Each leg of our toy cat needs a hub that turns in the body's wall, joins leg to drive shaft and stops the leg at the end of its travel. Datum: leg axis, z = 0 at the thigh's inner face, z outward, Y up the thigh.

The body's wall spans z −2.6 to −0.6 at 4 mm below the leg axis, and from there leans inward by 1°, both up and down. Its opening has a 10.65 mm radius and is split 8 mm below the axis at the shoulders, 4 mm below it at the hips; the upper half goes on last. The shaft is a 5 mm hexagon ending at z 10. The thigh has a square socket, 8.92 mm at z 20 and opening 0.7° a side inward, gripping from z 9. A 2.6 x 10 screw pulls it on from outside, its tip at z 13.9.

Stop ribs inside the wall are 256° apart at the shoulders and 266° at the hips. Those legs travel 110° and 120°, and should land 5° past each end. A hand can apply 4.2 N m. A wire's plug, 4.25 x 3.2 mm, has to pass beside the shaft. 400,000 a year.

One shape serves all four legs, because 256° less 120° and 266° less 130° both leave a stop sector of 136°. It points up the thigh. The leg can then slide on over the body's lower half, and the upper half traps the sector behind the wall. The play is 0.5 mm at 4 mm below the axis; at the sector's top, 17 mm higher, the wall's lean takes 0.3 mm of it and leaves 0.2 mm.

Acetal runs in the wall without grease and is tough. The journal has a 10.5 mm radius, and the sector reaches 13 mm and is 3.6 mm thick. If one hub took the full 4.2 N m, that is 350 N on about 8.5 mm², or 41 MPa.

Outside the wall the hub becomes a 9 mm square with the socket's own taper, so the screw draws out all play. The hexagon is 0.08 mm tight over its last 6 mm. Below the shaft a 5.4 x 3.9 mm window passes the plug. The journal is hollow behind a 1.6 mm web, which leaves it a rim of about 1.25 mm. The moulding's walls are still uneven: the sector is 3.6 mm thick, and the square has about 3.5 mm round the screw's hole. Both cool last and can sink. The web and rim between them freeze first, so pressure from one gate can't feed both. The gate belongs on the square's end, and the square then sets the time under pressure in the mould. The sector must be cored out: a groove in its inner face, 1.2 mm wide and 2.2 mm deep on an 11.1 mm radius, ending 1.3 mm short of each stop face, leaves walls of 1.2 to 1.4 mm. Behind the stop faces 10.8 of 13.5 mm² then remain to carry the 350 N, at 32 MPa.

The part in FreeCAD (millimetres):

```python
"""Leg hub. Its sector lies behind the torso's wall, which keeps the leg on, and is the leg's end stop."""

import math
import FreeCAD as App
import Part
from FreeCAD import Vector

DRAFT, BOSS_DRAFT = 1, 0.7  # degrees
WALL = 2  # head and torso
THIN = 1.6  # legs and small housings
PILOT_D = 2.1
FLANK = 37.4
JOURNAL_R, JOURNAL_END = 10.5, 31.3  # leg hubs in the torso's openings
STOP_R = 13
STOP_HALF = 68
THIGH_X = 38
HUB_SQUARE = 9
HUB_END = 20
HUB_WIRE = 7.05
HUB_WINDOW = (5.4, 3.9)
SHAFT_AF = 5
SHAFT_L = 96
HEX_PRESS = 0.08
HEX_GRIP = 6


def toward(length, angle, start=(0, 0)):
    return start[0] + length * math.cos(math.radians(angle)), start[1] + length * math.sin(math.radians(angle))


def tan(angle):
    return math.tan(math.radians(angle))


def peg(tip, root, r, draft=DRAFT, angle=360):
    """A round boss or core pin along Z: radius r at its tip, wider toward its root."""
    long = abs(root - tip)
    return Part.makeCone(r, r + long * tan(draft), long, Vector(0, 0, tip), Vector(0, 0, root - tip), angle)


def outline(corners, grow=0, z=0):
    """A rectangle drawn anticlockwise round its corner circles (x, y, r), from the low corner."""
    arcs = []
    for k, (x, y, r) in enumerate(corners):
        start, middle, stop = [Vector(*toward(r + grow, 180 + 90 * k + turn, (x, y)), z) for turn in (0, 45, 90)]
        arcs.append(Part.Arc(start, middle, stop))
    edges = []
    for arc, following in zip(arcs, arcs[1:] + arcs[:1]):
        edges += [arc.toShape(), Part.LineSegment(arc.EndPoint, following.StartPoint).toShape()]
    return Part.Wire(edges)


def pad(corners, tip, root, grow=0, draft=DRAFT):
    """A drafted prism along Z: the outline at its tip, wider toward its root."""
    return Part.makeLoft([outline(corners, grow, tip), outline(corners, grow + abs(root - tip) * tan(draft), root)], True, True)


def centred(width, length, r=1, at=(0, 0)):
    x, y = width / 2 - r, length / 2 - r
    return [(at[0] + i * x, at[1] + j * y, r) for i, j in ((-1, -1), (1, -1), (1, 1), (-1, 1))]


def pilot(face, end, d=PILOT_D):
    """A cored hole, d across at its mouth in the face."""
    return peg(face - math.copysign(0.5, end - face), end, d / 2, -BOSS_DRAFT)


def hub_socket(tip, root, grow=0):
    return pad(centred(HUB_SQUARE, HUB_SQUARE, 0.8), tip, root, grow, BOSS_DRAFT)


def hexagon(flats, z0, z1, wider=0):
    """A hexagon with a corner on X, wider across the flats at z0."""
    wires = []
    for size, z in ((flats + wider, z0), (flats, z1)):
        points = [Vector(*toward(size / math.sqrt(3), 60 * k), z) for k in range(6)]
        wires.append(Part.makePolygon(points + points[:1]))
    return Part.makeLoft(wires, True, True)


def hex_seat(mouth, end):
    """A press fit on the cross shaft: a lead-in, a drafted length, and the grip, which has no draft."""
    way, tight = math.copysign(1, end - mouth), SHAFT_AF - HEX_PRESS
    lead, grip = mouth + way, end - way * HEX_GRIP
    wider = 2 * abs(grip - lead) * tan(BOSS_DRAFT - 0.1)
    return [hexagon(tight + wider, mouth, lead, 0.5), hexagon(tight, lead, grip, wider), hexagon(tight, grip, end)]


face, back, foot, end = -0.3, FLANK - THIGH_X - WALL - 0.5, JOURNAL_END - THIGH_X, SHAFT_L / 2 - THIGH_X

stop = peg(foot, back, STOP_R, -DRAFT, 2 * STOP_HALF).rotated(Vector(0, 0, 0), Vector(0, 0, 1), 90 - STOP_HALF)
hub = peg(foot, face, JOURNAL_R, -0.5).fuse(stop).removeSplitter()
hub = hub.cut(peg(face - THIN, foot - 1, JOURNAL_R - 1.3, BOSS_DRAFT))
hub = hub.fuse([
    peg(-8, face - THIN, HUB_SQUARE / 2),
    hub_socket(HUB_END - 0.5, face, -0.02),
    pad(centred(HUB_SQUARE, HUB_SQUARE, 0.8), HUB_END, HUB_END - 0.5, -0.52, 45),  # lead-in
]).removeSplitter()
hub = hub.cut(hex_seat(-8, end))
hub = hub.cut([
    pilot(HUB_END, end + 1.5),
    pad(centred(*HUB_WINDOW, 1, (0, -HUB_WIRE)), face - THIN - 0.1, face + 0.1, 0, 9),
])

result = hub
Part.show(result)
```
